- Holds 96 closed 0.2 mL vessels and takes them through 0 to 105 °C at 3 °C/s or more, 30,000 cycles a year for five years. It must also hold 20 °C across its twelve columns.
- Vessels: 8 x 12 at 9 mm pitch, 17 degree cone, 5.6 mm across at the well's mouth, tip 9.7 mm below it. Mouths lie 13.5 mm above the underside.
- Datum: centre of the underside. Six 35 mm Peltier modules press there, centred at x = 0 and ±36, y = ±18 mm. An M3 screw through each enters 5 mm and pulls 797 N.
- Three sensors, 9.5 x 1.9 x 0.9 mm, one for each pair of modules, with leads leaving at the front.
- Seal frame: its lip has a 106.6 x 70.6 mm opening, underside at 5.5 mm. A gasket below it works at 2 mm. The room under the lip is 117.4 x 76.6 mm, shared with a 2.4 mm thick cut-out at the right end.
- Caps are pressed down with 150 N.
- Wiped with 70% ethanol. 1,500 a year.

Every J/K in this block costs 3 W at the required 3 °C/s, so I remove metal wherever no heat has to pass. Aluminium 6061 is milled, which gives the modules a flat seat, and then anodised against wiping.

A 3.5 mm flange carries the gasket on a 3.1 mm rim. On it stands a 5 mm pedestal, which stiffens the block between the clamp screws. Above that, each well has its own 6.5 mm post. Carrying the pedestal up solid to the mouths instead would add 21 cm³, or 51 J/K. Seventy-one 6 mm holes between the wells save another 24 J/K. About 142 J/K remains, which takes 3 x 142 = 426 W.

The clamp threads sit between four wells, where the pedestal is left undrilled. They are 6 mm deep and blind, so nothing spilt above can run down through them.

Wells are 11.4 mm deep, so a vessel seats on its cone before its tip touches. Three slots, 2.5 mm wide and 1.2 mm deep, sink the sensors into the seat.

The part in CadQuery (millimetres):

```python
"""Block."""

import math
import cadquery as cq


def tan(a): return math.tan(math.radians(a))


COLUMNS, ROWS, PITCH, WELL_D, WELL_ANGLE, WELL_TIP, WELL_DEPTH = 12, 8, 9, 5.6, 17, 3, 10.5
BLOCK = (112, 76)
BLOCK_H = 13.5
POST_D = 6.5
POST_H = 5
FLANGE_T, CELL_D, CLAMP_TAP = 3.5, 6, (6, 6.8)
SENSOR_SLOT = (2.5, 15.5, 1.2)
MODULE_PITCH = 4 * PITCH


def turned(*points):
    """A solid turned about Z from its (radius, z) profile."""
    return cq.Workplane("XZ").polyline(points).close().revolve(360, (0, 0, 0), (0, 1, 0)).val()


def tapped(d, pitch, depth, drill_depth):
    """A blind tapped hole up from z = 0, with the drill's point."""
    r = (d - pitch) / 2
    return turned((0, 0), (d / 2, 0), (d / 2, depth), (r, depth), (r, drill_depth), (0, drill_depth + r / tan(59)))


CONE_L = (WELL_D - WELL_TIP) / 2 / tan(WELL_ANGLE / 2)
ZONES = [k * MODULE_PITCH for k in (-1, 0, 1)]
MODULES = [(x, s * MODULE_PITCH // 2) for s in (-1, 1) for x in ZONES]
CELLS = [(PITCH * i, PITCH * j) for j in range(1 - ROWS // 2, ROWS // 2) for i in range(1 - COLUMNS // 2, COLUMNS // 2) if (PITCH * i, PITCH * j) not in MODULES]
PEDESTAL = PITCH * (COLUMNS - 1) + POST_D + 0.3, PITCH * (ROWS - 1) + POST_D + 0.3, POST_D / 2 + 0.15


def make_block():
    well = turned(  # tube 0.2 hole
        (0, 0),
        (WELL_D / 2, 0),
        (WELL_TIP / 2, -CONE_L),
        (WELL_TIP / 2, -WELL_DEPTH),
        (0, -WELL_DEPTH - WELL_TIP / 2 / tan(59)),
    )
    tap = tapped(3, 0.5, *CLAMP_TAP)

    block = cq.Workplane("XY").rect(*BLOCK).extrude(FLANGE_T).edges("|Z").fillet(3)
    w, l, r = PEDESTAL
    pedestal = (  # stiffens the block between the clamp screws
        cq.Workplane("XY", origin=(0, 0, FLANGE_T))
        .rect(w, l)
        .extrude(BLOCK_H - POST_H - FLANGE_T)
        .edges("|Z")
        .fillet(r)
    )
    cells = cq.Workplane("XY", origin=(0, 0, FLANGE_T)).pushPoints(CELLS).circle(CELL_D / 2).extrude(BLOCK_H)
    posts = cq.Workplane("XY").rarray(PITCH, PITCH, COLUMNS, ROWS).circle(POST_D / 2).extrude(BLOCK_H)
    slots = (  # the sensors' slots
        cq.Workplane("XY")
        .pushPoints([(x, -BLOCK[1] / 2) for x in ZONES])
        .slot2D(2 * SENSOR_SLOT[1], SENSOR_SLOT[0], 90)
        .extrude(SENSOR_SLOT[2])
    )
    return (
        block.union(pedestal)
        .cut(cells)
        .union(posts)
        .copyWorkplane(cq.Workplane("XY", origin=(0, 0, BLOCK_H)))
        .rarray(PITCH, PITCH, COLUMNS, ROWS)
        .cutEach(lambda loc: well.moved(loc))
        .copyWorkplane(cq.Workplane("XY"))
        .pushPoints(MODULES)
        .cutEach(lambda loc: tap.moved(loc))
        .cut(slots)
    )


result = make_block()
```
